When the heel of a prosthetic foot lands, one cushion behind the ankle lets the foot down softly.

- It stands between two round cups, both 20 mm in diameter and on one axis, 35 mm behind the ankle pivot.
- Lower cup: 6.5 mm deep. Upper cup: 2 mm deep. Their floors are 30.5 mm apart at rest.
- Heel contact: the upper cup swings 12° and comes about 7 mm closer.
- Late in the step it swings 10° the other way and lifts by about 6 mm. The cushion must stay in the lower cup.
- Load: 45 N m about the pivot.
- It must not rattle at rest, even after it has taken some set.
- Inside a closed foot cover, with a little damp.
- 50 a year.

At 35 mm, 45 N m is 1.3 kN. A moulded rubber column of about 80 Shore A carries that and returns the foot without a separate spring.

I make it 33 mm tall for a 30.5 mm space. The 2.5 mm of squeeze keeps it tight after some set. Its foot is 20.4 mm across, so it grips the lower cup; its head is 19 mm, slack in the upper one, which can lift off and return freely.

Between the two it narrows to about 17.4 mm. The waist gives the rubber somewhere to bulge as it shortens, and there the mean stress is 1,290 / 238 = 5.4 MPa. The mould parts along the axis, because the waist would lock in one that opens endwise. Stiffness near full travel has to be measured.

CAD program (build123d, mm):

```python
"""Rear bumper."""

import math
from build123d import *

LEAD_IN = 0.5
REAR_SQUEEZE = 2.5
RUBBER_GRIP = 0.4  # interference of the foot in the lower cup, on the diameter
HEEL_TOP = 28
TAIL_Z = 50
REAR_D = 20
REAR_WAIST = 17
HEEL_CUP = 6.5
TAIL_CUP = 2


def rounded(corners):
    """A face in the XY plane from corners (x, y) or (x, y, radius)."""
    points, ends = [Vector(c[0], c[1]) for c in corners], []
    for k, (p, c) in enumerate(zip(points, corners)):
        a, b, r = (points[k - 1] - p).normalized(), (points[(k + 1) % len(points)] - p).normalized(), c[2] if len(c) > 2 else 0
        half = math.acos(a.dot(b)) / 2
        ends.append((p + a * (r / math.tan(half)), p + (a + b).normalized() * (r / math.sin(half) - r), p + b * (r / math.tan(half))) if r else (p, None, p))
    edges = []
    for (start, middle, end), (following, _, _) in zip(ends, ends[1:] + ends[:1]):
        edges += [Edge.make_three_point_arc(start, middle, end)] if middle else []
        edges += [Edge.make_line(end, following)] if (following - end).length > 1e-5 else []
    face = Face(Wire(edges))
    return face if face.normal_at().Z > 0 else -face


def turned(corners):
    """Revolves a half section of corners (radius, z) about Z."""
    return Solid.revolve(Plane.XZ * rounded(corners), 360, Axis.Z)


REAR_H = TAIL_Z + TAIL_CUP - HEEL_TOP + HEEL_CUP + REAR_SQUEEZE

foot, head = (REAR_D + RUBBER_GRIP) / 2, REAR_D / 2 - LEAD_IN  # the head is slack in the upper cup, which lifts off it late in a step
with BuildPart() as part:
    add(turned([(0, 0), (foot, 0, 0.8), (foot, HEEL_CUP + 1, 3), (REAR_WAIST / 2, (REAR_H + HEEL_CUP) / 2, 25), (head, REAR_H - 5, 3), (head, REAR_H, 1.5), (0, REAR_H)]))

result = part.part
```
